A small video camera, 8 g and 19 mm wide, hangs between two of these plates in the nose of a quadcopter. Its M2 side screw is the pivot, and the pilot sets the tilt by hand. With the pivot as datum, the decks' inner faces lie 12.5 above and below; the upper deck is 2 thick and the lower 2.5. Each has a slot 5.55 long and 2.55 wide, centred 2 mm aft. A 5 mm standoff, overlapping the plate's plane, has its axis 7.5 mm ahead. The plate must not rattle when the aircraft vibrates. 1,000 a year.

Camera loads are tiny, about half a newton at 7 g, so the plate is shaped by how it seats. It is routed from 2.5 mm phenolic laminate, which at its nominal thickness fits the slots with 0.05 of play. Stock sheet can be 0.1 or more over, and its tabs then won't enter, so the sheet must be bought sanded to between 2.4 and 2.5.

One tab, 5.5 long, enters each deck and ends 0.2 short of its outer face. The shoulders beside the tabs are 25.08 apart, against 25 between the decks, so closing the body nips the plate by 0.04 at each end and it can't rattle. Round reliefs of 2.2 at the foot of each tab let a round cutter leave square shoulders. The front edge stops 4.7 ahead of the pivot, 0.3 short of the standoff. Aft, the foot runs out to 16 mm for a longer stance on the lower deck. The pivot hole is 2.2; three spare 2 mm holes lie behind it.

The model, in build123d:

```python
"""Camera plate. Lies flat: x is aft and y is up, from the camera's pivot. The decks clamp its shoulders."""

from build123d import *

LOWER_T = 2.5
TOP_T = 2
DECK_GAP = 25
M2_CLEAR = 2.2
NIP = 0.04  # by which what stands between the decks presses into each of them
CORNER_R = 2
CHEEK_T, CHEEK_FRONT, CHEEK_BACK, CHEEK_HEEL = 2.5, -4.7, 12.5, 16
TAB_AT = 2
TAB_L = 5.5
RELIEF_D = 2.2
SPARE_HOLES, SPARE_D = [(3.2, 3), (6, 0), (3.2, -3)], 2

high, front, back = DECK_GAP / 2 + NIP, TAB_AT - TAB_L / 2, TAB_AT + TAB_L / 2
with BuildPart() as plate:
    with BuildSketch() as outline:
        Polygon((CHEEK_FRONT, -high), (CHEEK_HEEL, -high), (CHEEK_HEEL, 3 - high), (CHEEK_BACK, 7 - high), (CHEEK_BACK, high - 5), (CHEEK_BACK + 1.5, high), (CHEEK_FRONT, high), align=None)
        fillet([v for v in outline.vertices() if abs(v.Y) < high - 1], CORNER_R)
        with Locations((TAB_AT, (TOP_T - LOWER_T) / 2)):
            Rectangle(TAB_L, DECK_GAP + TOP_T + LOWER_T - 0.4)
        with Locations(*[(x, side * high) for x in (front - RELIEF_D / 2, back + RELIEF_D / 2) for side in (-1, 1)]):
            Circle(RELIEF_D / 2, mode=Mode.SUBTRACT)  # cutter reliefs beside the tabs
        Circle(M2_CLEAR / 2, mode=Mode.SUBTRACT)
        with Locations(*SPARE_HOLES):
            Circle(SPARE_D / 2, mode=Mode.SUBTRACT)
    extrude(amount=CHEEK_T)

result = plate.part
```
